Design the end plate of a model turbine's leg: it carries the nacelle, and the leg is hoisted by it. Both legs use the same plate, so two a year.

The datum is halfway along the nacelle's saddle, level with the spar's axis, x along the hull, z up. The saddle's face spans x -90 to 90 and z -58 to 40. It has M6 threads at x -72, 0 and 72, z 31 and -49. For 5 x 16 mm dowels it has a close hole at x -68 and a slot at x 68, both at z 0 and 9 mm deep.

The leg's spar is 6061 box, 40 x 25 mm, centred at x 30, z 0. It reaches 3 mm past the plate's inboard face.

The hoist's shackle has a 6 mm pin, a 13 mm jaw and 13 mm eyes, and hangs beyond x 90. It lifts 180 N. Nacelle and rotor weigh 15 kg, centred 82 mm outboard and at about x -130. The rotor's axis must come out true, in fresh water.

6061 plate welds to the spar, and a laser cuts the outline and window. At 8 mm thick it holds half of each dowel, fits the shackle's jaw and lets the spar end 5 mm below the outer face, so the weld stays clear of the saddle.

The window is 40.2 x 25.2 mm, filed to fit. The nacelle's weight bends the joint by 150 N x 82 mm = 12 N m and twists it by 150 N x 160 mm = 24 N m. Even the twist is only 600 N across the spar's width.

Welding pulls a plate, so the six 6.6 mm screw holes and the two dowel holes, reamed 0.02 mm under size for a press fit, are cut afterwards. They place the axis only within the plate's face, though: a face that the weld has tilted by 0.5 mm over its 180 mm still turns it by 0.16 degrees. So the plate must be cut from 10 mm stock, and its whole outer face milled down to the 8 mm drawn, in the same jig, before the holes are cut. The rotor's axis then follows the jig and not the weld.

The outline matches the saddle, with 10 mm corners. An ear of 12 mm radius at x 102, z 14 takes the shackle. Its hole is 12 mm beyond the saddle, so the 13 mm eyes clear it by 5.5 mm, and 8.7 mm of metal surrounds the hole.

CAD program (CadQuery, mm):

```python
"""Tip flange, drawn flat for the port leg: y is the brief's z, and z runs outboard from the plate's inboard face."""

import cadquery as cq

LINK_X = -270  # front hinge ring
SPAR_W = 40
SPAR_H = 25
SADDLE_X, FLANGE_L, FLANGE_TOP, FLANGE_BOTTOM, FLANGE_CORNER = -240, 180, 40, -58, 10
TIP_FLANGE_T = 8
WINDOW_PLAY = 0.1  # filed to fit before welding
HOIST_EYE, HOIST_EYE_R = (102, 14), 12  # for the shackle of this leg's own tackle; one leg is never hoisted without the other
FLANGE_BOLTS = [(x, z) for z in (31, -49) for x in (-72, 0, 72)]
FLANGE_DOWELS = [(-68, 0), (68, 0)]  # shut in between the saddle and the leg's shells
DOWEL_D = 5
DOWEL_PRESS = 0.02
CLEAR = {3: 3.4, 4: 4.5, 5: 5.5, 6: 6.6, 8: 9}


def tip_flange_holes():
    """They are cut after welding, in the jig that bores the hinges, once the outer face is milled there, so that face and dowels set the rotor's axis true to the hinges."""
    return (
        cq.Workplane("XY")
        .pushPoints(FLANGE_DOWELS)
        .circle((DOWEL_D - DOWEL_PRESS) / 2)
        .pushPoints(FLANGE_BOLTS)
        .circle(CLEAR[6] / 2)
        .extrude(TIP_FLANGE_T)
    )


# the eye's lug is a slot whose inner end lies within the plate
lug = (
    cq.Workplane("XY")
    .center(FLANGE_L / 2, HOIST_EYE[1])
    .slot2D(2 * (HOIST_EYE[0] + HOIST_EYE_R - FLANGE_L / 2), 2 * HOIST_EYE_R)
    .extrude(TIP_FLANGE_T)
)

flange = (
    cq.Workplane("XY")
    .center(0, (FLANGE_TOP + FLANGE_BOTTOM) / 2)
    .rect(FLANGE_L, FLANGE_TOP - FLANGE_BOTTOM)
    .extrude(TIP_FLANGE_T)
    .edges("|Z")
    .fillet(FLANGE_CORNER)
    .union(lug)
    .edges("|Z")
    .filter(lambda e: abs(e.Center().x - FLANGE_L / 2) < 0.01 and abs(e.Center().y - HOIST_EYE[1]) < HOIST_EYE_R + 0.01)
    .fillet(3)
)

flange = flange.cut(cq.Workplane("XY").pushPoints([HOIST_EYE]).circle(CLEAR[6] / 2).extrude(TIP_FLANGE_T))

# the spar's window; the plate is turned over for starboard
window = (
    cq.Workplane("XY")
    .center(SADDLE_X - LINK_X, 0)
    .rect(SPAR_W + 2 * WINDOW_PLAY, SPAR_H + 2 * WINDOW_PLAY)
    .extrude(TIP_FLANGE_T)
)

result = flange.cut(window).cut(tip_flange_holes())
```
